- Closes a drone's slide-in battery at the tail, completes the tail's curved surface, and must lock the pack in and release it with one finger.
- Datum: centre plane (x), y toward the tail, z above the ground.
- Battery case: ends at y = 38.3; its underside is at z = 13.3 and its top at z = 31.9, with a hood up to z = 37.8. It is 32.6 mm wide at most, and 30.4 mm inside beside the cap's pins; its walls are 1 mm thick.
- Opening in the tail: cross-shaped, 35.9 mm at its widest, up to z = 38.35 and open at the belly. The tail's surface reaches y = 44.9.
- Belly: inner face at z = 7.7, 1.2 mm thick. A window spans x = ±6, y = 15.5 to 21.5, and a slot 7.6 mm wide runs from it to the tail.
- Circuit board: rear face at y = 37.2. It carries a USB Type-C socket at z = 17.3 with its mouth at y = 42.7, a switch at z = 28.3 under a button of 6.4 x 6.8 mm, and four lamps at z = 21.8, 3.6 mm apart, under light-pipe pins 1.2 mm thick.
- Pulling the pack takes about 10 N.
- 100,000 a year.

Lock and handle can be one spring if the plastic allows it. PC-ABS does, and injection moulding makes the latch in one with the cap.

The latch is a tongue under the pack, 11.6 mm wide and 2 mm thick at its root. Two barbs reach 0.9 mm below the belly's inner face and catch the window's rear edge. Ribs between them stand out through the slot, so the finger that lifts the tongue also drags the pack out. The barbs' catching faces lie 1 mm nearer the root than the finger, which must therefore lift 0.98 mm. With 18.4 mm from root to finger, and its slight taper left out, the force is 3 x 2,300 x 7.7 x 0.98 / 18.4³ = 8.4 N, and the root sees about 20 MPa. Two gussets stiffen the root.

The outside follows the tail with 0.15 mm to the shells at the sides and top, and a 0.6 mm chamfer leads it in. Six pins hold the circuit board down. Fully round, the four at the sides would reach x = 15.35 and run 0.15 mm into the case's walls, so their ends ahead of y = 38.3 have a flat at x = 15.1, which leaves 0.1 mm. The USB socket sits in a recess that takes the plug's grip, which may measure 12.35 x 6.5 mm and must come within about 0.5 mm of the socket's mouth for the plug to go home. In a recess of 10.5 x 4.8 mm, enough for the plug's metal shell, the grip would strike the tail 1.8 mm from the mouth. The recess therefore measures 12.8 x 6.8 mm down to y = 43, 0.3 mm from the mouth, with corners of 0.5 mm radius. Its sides are straight, as a slope of 15° would cut into the lamps' holes; 0.4 mm remains to these. The wall behind it spreads 1 mm further on every side, but goes no deeper than y = 42.1, since the light pipe's bar ends at y = 42. Ridges on the front edge melt to weld the cap to the case.

The part in CadQuery (millimetres):

```python
"""Battery cap."""

import math
import cadquery as cq

DRAFT = 1.0
PLAY = 0.2  # by which the opening is wider and higher than the USB socket
SEAM_GAP = 0.15  # round the battery cap and the button
SEAM_WAIST = 25.3
BELLY_Z = 6.5
TAIL_Y, TAIL_PLAN_R, TAIL_TOP_R, TAIL_LOW_R = 44.9, 72, 20, 31


def lean(height, draft=DRAFT):
    return abs(height) * math.tan(math.radians(draft))


def neighbours(corners):
    return zip(corners[-1:] + corners[:-1], corners, corners[1:] + corners[:1])


def inward(corners):
    """For each corner of an anticlockwise outline, the shift that moves both its sides in by 1."""
    shifts = []
    for before, here, after in neighbours(corners):
        a, b = (cq.Vector(p[1] - q[1], q[0] - p[0]).normalized() for p, q in ((before, here), (here, after)))
        shifts.append((a + b) * (1 / (1 + a.dot(b))))
    return shifts


def outline(corners, z=0, r=0, on="XY"):
    """A closed wire through anticlockwise corners (x, y) or (x, y, radius)."""
    path = cq.Workplane(on).workplane(offset=z)
    for i, (before, here, after) in enumerate(neighbours(corners)):
        p, radius = cq.Vector(*here[:2]), here[2] if len(here) > 2 else r
        a, b = (cq.Vector(*before[:2]) - p).normalized(), (cq.Vector(*after[:2]) - p).normalized()
        half = a.getAngle(b) / 2
        start, end = p + a * (radius / math.tan(half)), p + b * (radius / math.tan(half))
        path = path.lineTo(start.x, start.y) if i else path.moveTo(start.x, start.y)
        if radius:
            middle = p + (a + b).normalized() * (radius * (1 / math.sin(half) - 1))
            path = path.threePointArc((middle.x, middle.y), (end.x, end.y))
    return path.close()


def shrunk(corners, by):
    return [(p[0] + s.x * by, p[1] + s.y * by, *p[2:]) for p, s in zip(corners, inward(corners))]


def prism(corners, z0, z1, r=0, draft=DRAFT, on="XY"):
    """An outline at z0, drawn to z1 and narrowing on the way."""
    near = outline(corners, z0, r, on)
    if not draft:
        return near.extrude(z1 - z0)
    far = outline(shrunk(corners, math.copysign(lean(z1 - z0, abs(draft)), draft)), z1, r, on)
    return cq.Workplane(obj=cq.Solid.makeLoft([near.val(), far.val()], True))


def symmetric(corners):
    """A whole outline from its left corners, listed upward."""
    return list(corners) + [(-p[0], *p[1:]) for p in corners[::-1]]


def slab(x0, x1, y0, y1, z0, z1, r=0, draft=DRAFT, on="XY"):
    return prism([(x0, y0), (x1, y0), (x1, y1), (x0, y1)], z0, z1, r, draft, on)


def pair(body):
    return body.mirror("YZ", union=True)


FRONT = "XZ"  # outlines in x and z; its depth runs toward the nose, so depth = -y
SIDE = "YZ"  # outlines in y and z; its depth is x
PACK_W = 16.3
PACK_Y = (-29, 38.3)
PACK_Z = (13.3, 31.9)
CAP = [(9.3, 8.3, 0.4), (9.3, 12.7, 0.6), (17.8, 12.7, 4), (17.8, 32, 4), (11.6, 32, 0.8), (10.4, 38.2, 1.6)]  # x, z and radius of its left corners
CAP_ROOM = [(8.3, 10.6, 0.4), (8.3, 14.3, 0.4), (15.3, 14.3, 1.5), (15.3, 30.3, 1.5), (10.2, 30.3, 0.4), (9.4, 37.1, 0.8)]
CAP_WALL, CAP_LEAD = 1.1, 0.6  # the chamfer leads the cap into the shells' opening
DIRECTOR = (0.4, 0.3)  # width and height of the ridges that melt in the ultrasonic welds
BUTTON = (6.4, 6.8, 2.4)
BUTTON_Z = 28.3
GAUGE_X, GAUGE_Z, GAUGE_D = (-5.4, -1.8, 1.8, 5.4), 21.8, 1.4
USB = (8.94, 3.26)
USB_H = 5.5
USB_Z = 17.3
USB_RECESS = (12.8, 6.8)  # takes a plug's grip of up to 12.35 x 6.5
PACK_BOARD_Y, BOARD_T = 36.2, 1.0  # its front face
HOOD_TOP = 37.8
PACK_PINS = [(14.35, 17), (14.35, 27.5), (7.3, 34.7)]  # x, z
PIN_FLAT_X = 15.1  # flats on the side pins, 0.1 from the case's walls
LATCH_W = 5.8
LATCH_Z = (8.35, 10.35)
LATCH_BARB = (16.5, 21.5)
GRIP_W, GRIP_LOW, GRIP_RIBS = 3.5, 5.3, (17.9, 20.5, 23.1)  # the finger presses these ribs in, and drags the pack out by them


def director(start, end, way):
    """An energy director from one point to another, standing out along way."""
    (w, h), run = DIRECTOR, cq.Vector(*end) - cq.Vector(*start)
    plane = cq.Plane(origin=start, xDir=cq.Vector(*way).cross(run), normal=run)
    return cq.Workplane(plane).polyline(symmetric([(w / 2, -0.1), (w / 2, 0), (0.03, h)])).close().extrude(run.Length)


def tail_y(x, z):
    return TAIL_Y - x * x / (2 * TAIL_PLAN_R) - (z - SEAM_WAIST) ** 2 / (2 * (TAIL_TOP_R if z > SEAM_WAIST else TAIL_LOW_R))


def tail(depth=0.0):
    """The tail's doubly curved face, as a body of revolution."""
    centre = TAIL_Y - TAIL_PLAN_R

    def at(r, angle):
        a = math.radians(angle)
        return (TAIL_Y - r + (r - depth) * math.cos(a), SEAM_WAIST + (r - depth) * math.sin(a))

    top, low = at(TAIL_TOP_R, 48), at(TAIL_LOW_R, -38)
    return (
        cq.Workplane("YZ")
        .moveTo(*low)
        .threePointArc(at(TAIL_LOW_R, -19), (TAIL_Y - depth, SEAM_WAIST))
        .threePointArc(at(TAIL_TOP_R, 24), top)
        .lineTo(20, top[1])
        .lineTo(20, low[1])
        .close()
        .revolve(50, (centre, 0), (centre, 1))
        .rotate((0, centre, 0), (0, centre, 1), -25)
    )


front, rim = PACK_Y[1], PACK_Y[1] + CAP_LEAD
cap = prism(symmetric(CAP), -rim, -47, draft=0.6, on=FRONT).intersect(tail())
cap = cap.union(prism(symmetric(CAP), -rim, -front, draft=45, on=FRONT))
cap = cap.cut(prism(symmetric(CAP_ROOM), 1 - front, -47, draft=0.6, on=FRONT).intersect(tail(CAP_WALL)))

# six pins locate the cap in the case and hold the pack's board down
pin_y = PACK_BOARD_Y + BOARD_T + 0.03
for x, z in PACK_PINS:
    length = tail_y(x, z) - 0.7 - pin_y
    pin = cq.Solid.makeCone(1, 1 + lean(length), length, cq.Vector(x, pin_y, z), cq.Vector(0, 1, 0))
    cap = cap.union(pair(cq.Workplane(obj=pin)))
# where they enter the case, the four at the sides are cut flat
cap = cap.cut(pair(slab(PIN_FLAT_X, PIN_FLAT_X + 0.4, *PACK_Z, -front, -PACK_BOARD_Y, draft=0, on=FRONT)))

side, low, high, hood_z = PACK_W - 0.55, PACK_Z[0] + 0.55, PACK_Z[1] - 0.8, HOOD_TOP - 0.45
seams = [((side, low + 2), (side, high - 2)), ((9, low), (side - 2, low)), ((10.6, high), (side - 2, high))]
for (a, b), (c, d) in seams:
    cap = cap.union(pair(director((a, front, b), (c, front, d), (0, -1, 0))))
cap = cap.union(director((-8, front, hood_z), (8, front, hood_z), (0, -1, 0)))

# the latch: a tongue with two barbs and a ribbed grip, on a root with two gussets
(z0, z1), (y0, y1) = LATCH_Z, LATCH_BARB
cap = cap.union(slab(-LATCH_W, LATCH_W, z0, z1, -rim - 0.1, -y0, draft=0.5, on=FRONT))
barb = [(y0, z0 + 0.4), (y0 + 2.6, BELLY_Z + 0.3), (y1, BELLY_Z + 0.3), (y1, z0 + 0.4)]
cap = cap.union(pair(prism(barb, GRIP_W - 0.2, LATCH_W - 0.25, draft=0, on=SIDE)))
for y in GRIP_RIBS:
    cap = cap.union(slab(-GRIP_W, GRIP_W, y - 0.7, y + 0.7, z0 + 0.5, GRIP_LOW, 0.3, 2))
gusset = slab(3.5, 4.5, z1 - 0.3, PACK_Z[0] + 0.5, -front, -47, draft=-0.5, on=FRONT)
cap = cap.union(pair(gusset.intersect(tail(CAP_WALL / 2))))

# the USB socket lies in a recess for the plug's grip; the wall behind it stays clear of the light pipe's bar
floor, w, h = PACK_BOARD_Y + BOARD_T + USB_H + 0.3, USB_RECESS[0] / 2, USB_RECESS[1] / 2
surround = slab(-w - 1, w + 1, USB_Z - h - 1, USB_Z + h + 1, 0.9 - floor, -47, 1.5, -1, FRONT)
cap = cap.union(surround.intersect(tail(CAP_WALL / 2)))
usb_w, usb_h = (USB[0] + PLAY) / 2, (USB[1] + PLAY) / 2
cap = cap.cut(slab(-usb_w, usb_w, USB_Z - usb_h, USB_Z + usb_h, -40, -47, usb_h - 0.05, 0, FRONT))
cap = cap.cut(slab(-w, w, USB_Z - h, USB_Z + h, -floor, -47, 0.5, 0, FRONT))

button_w, button_h = BUTTON[0] / 2 + SEAM_GAP, BUTTON[1] / 2 + SEAM_GAP
cap = cap.cut(slab(-button_w, button_w, BUTTON_Z - button_h, BUTTON_Z + button_h, -40, -47, BUTTON[2] + SEAM_GAP, 0, FRONT))
cap = cap.cut(
    cq.Workplane(FRONT)
    .workplane(offset=-40)
    .pushPoints([(x, GAUGE_Z) for x in GAUGE_X])
    .circle(GAUGE_D / 2)
    .extrude(-7)
)

result = cap
```
